If the controller fails, this part ends the swing of a robot arm's base joint. Datum: the milled face under a steel lid, on the axis of a reamed 22 mm socket, 120 mm straight behind the turning axis. The socket reaches 30 mm below this face. The face only nicks the socket's rim; the rest of the rim is 2 mm higher.

A 24 mm wide nose on the shoulder comes round at that radius, between 37 and 50 mm above the datum. It must not touch within 170° either way of straight ahead. A bought rubber sleeve, 15 mm outside, 11.5 bore and 20 long, softens the contact. The edge of the lid lies on the datum face, 9.5 mm from the socket's axis, and is screwed on afterwards.

Worst blow: 230 J, to be absorbed within 11° of further turning, with no more than 15 kN passed to the castings. The part may be spoilt by it, but must not break off, and must be easy to renew. We need 1,500 a year, plus spares.

Eleven degrees at 120 mm is 23 mm of travel, so the mean force is 230 J / 0.023 m = 10 kN. The part may be spoilt, so its own metal can yield and take the energy. Annealed stainless bar bends far without cracking and does not rust. The socket is aluminium, which corrodes against wet stainless steel and could seize the pin, so the shank goes in with grease.

A straight pin would bend only at its root. This one tapers from 17 mm at the datum to 12 mm at 36 mm up. For a push 44 mm up, moment over diameter cubed then stays nearly even along the lower two thirds, which all bend together. The peak force is estimated at 13.5 kN; a blow test must confirm it.

The top 22 mm is a plain 12 mm cylinder for the sleeve. The 21.94 mm shank slides into the socket by hand and ends 0.2 mm below the datum. The lid's edge overlaps it by 1.5 mm and keeps it in, so renewal means lifting the lid.

CAD program (CadQuery, mm):

```python
"""J1 stop pin."""

import cadquery as cq

BASE_H = 218
BOX_H = 182
STOP_SHANK = (22, 30)
STOP_ROOT = 17
STOP_TIP = (12, 22)
STOP_PLAY = 0.06


def stop_pin_profile():
    """z = 0 under the motor lid. The taper spreads the bend over its lower two thirds."""
    (socket, depth), (tip, length), neck = STOP_SHANK, STOP_TIP, BASE_H - BOX_H
    shank = socket - STOP_PLAY
    return [
        (0, neck + length),
        (tip / 2 - 1, neck + length),
        (tip / 2, neck + length - 1),
        (tip / 2, neck),
        (STOP_ROOT / 2, 1),
        (STOP_ROOT / 2 + 1, -0.2),
        (shank / 2, -0.2),
        (shank / 2, -depth + 0.3),
        (shank / 2 - 0.3, -depth),
        (0, -depth),
    ]


outline = stop_pin_profile()

result = cq.Workplane("XZ").polyline(outline).close().revolve(360, (0, 0, 0), (0, 1, 0))
```
